Insulate a relay's steel armature from the three live contact leaves on it: 2,000 V test, at least 2 mm of air round the front edge.

Measure from the hinge edge towards the contacts, and up from the armature's top.
- Armature: 14.2 mm long, 24 mm wide.
- Plastic carrier, riveted on top: 27.2 mm wide, from 3.75 to 8.25 mm, with fins back to 2.4 mm. Two bosses under it, 2.8 mm across, 0.2 mm high, at 6 mm, 5 mm off centre.
- Leaves: undersides 1.15 mm up. From 3.2 mm their solder tails rise backwards at 37°, past the hinge.
- Yoke ears: from 0 to 1.6 mm, 10.2 to 12 mm off centre, 0.2 mm up when shut.

Room: 16 mm forward, 27.8 mm wide. The armature swings 3°, five million times, in 55 °C air. Plastics must be flame retardant. Yearly need: 500,000.

A sheet that fits under the carrier can be only 0.2 mm thick, the height of the bosses. A moulding that thin wouldn't fill over 27 mm, so this is polyester film, cut on a steel-rule die. The test puts 2,000 V / 0.2 mm = 10 kV/mm across it, which polyester bears. Its flame rating is still to be tested.

Two 3 mm holes fit over the bosses, and the carrier clamps the film round them.

The film reaches 15.2 mm from the hinge, 1 mm past the armature. Air round that edge is about 1 + 0.2 + 1 = 2.2 mm. It is 27.2 mm wide, which overhangs the armature by 1.6 mm a side and clears the cover.

Behind the fins a 3.1 mm flap is turned up by 25°. It screens the roots of the solder tails from the iron. Left flat, it would strike the yoke's ears; bent, it passes about 0.1 mm over them.

The part in OpenSCAD (millimetres):

```openscad
// Insulator.

$fn = 96;

PITCH = 10;
ARM_L = 14.2;
FILM_T = 0.2;
FILM_R = 0.5;
FILM_BEND_X = -2.4;
FILM_ANGLE = 25;
FILM_FLAP = 3.1;
FILM_LIP = 1;
CARRIER_X = -6;
CARRIER_W = 27.2;
BOSS_D = 2.8;
FILM_HOLES = [for (y = [-PITCH / 2, PITCH / 2]) [CARRIER_X, y, BOSS_D + 0.2]];
CORNER_R = 1;

BEND_STEPS = 12;
eps = 0.01;

// A point of the bend, at radius r from its axis and angle a from its start.
function bend(r, a) = [FILM_BEND_X + r * sin(a), FILM_T + FILM_R - r * cos(a)];

// The film from the side: plate, bend and flap.
module side() {
    along = FILM_FLAP * [cos(FILM_ANGLE), sin(FILM_ANGLE)];
    angles = [for (i = [0 : BEND_STEPS]) FILM_ANGLE * i / BEND_STEPS];
    polygon(concat(
        [[-ARM_L - FILM_LIP, 0]],
        [for (a = angles) bend(FILM_T + FILM_R, a)],
        [bend(FILM_T + FILM_R, FILM_ANGLE) + along,
         bend(FILM_R, FILM_ANGLE) + along],
        [for (i = [BEND_STEPS : -1 : 0]) bend(FILM_R, angles[i])],
        [[-ARM_L - FILM_LIP, FILM_T]]
    ));
}

// Where the flange after the bend starts.
module beyond() {
    translate([FILM_BEND_X, 0, FILM_T + FILM_R])
        rotate([0, -FILM_ANGLE, 0])
            translate([0, 0, -FILM_T - FILM_R])
                children();
}

// Cuts the two corners of an edge at x = 0 that faces +x.
module round_corners(r) {
    for (m = [0, 1])
        mirror([0, m, 0])
            translate([-r, CARRIER_W / 2 - r, -eps])
                linear_extrude(FILM_T + 2 * eps)
                    difference() {
                        square(r + eps);
                        circle(r);
                    }
}

difference() {
    rotate([90, 0, 0])
        linear_extrude(CARRIER_W, center = true)
            side();

    for (h = FILM_HOLES)
        translate([h[0], h[1], -eps])
            cylinder(d = h[2], h = FILM_T + 2 * eps);

    translate([-ARM_L - FILM_LIP, 0, 0])
        mirror([1, 0, 0])
            round_corners(CORNER_R);

    beyond()
        translate([FILM_FLAP, 0, 0])
            round_corners(CORNER_R);
}
```
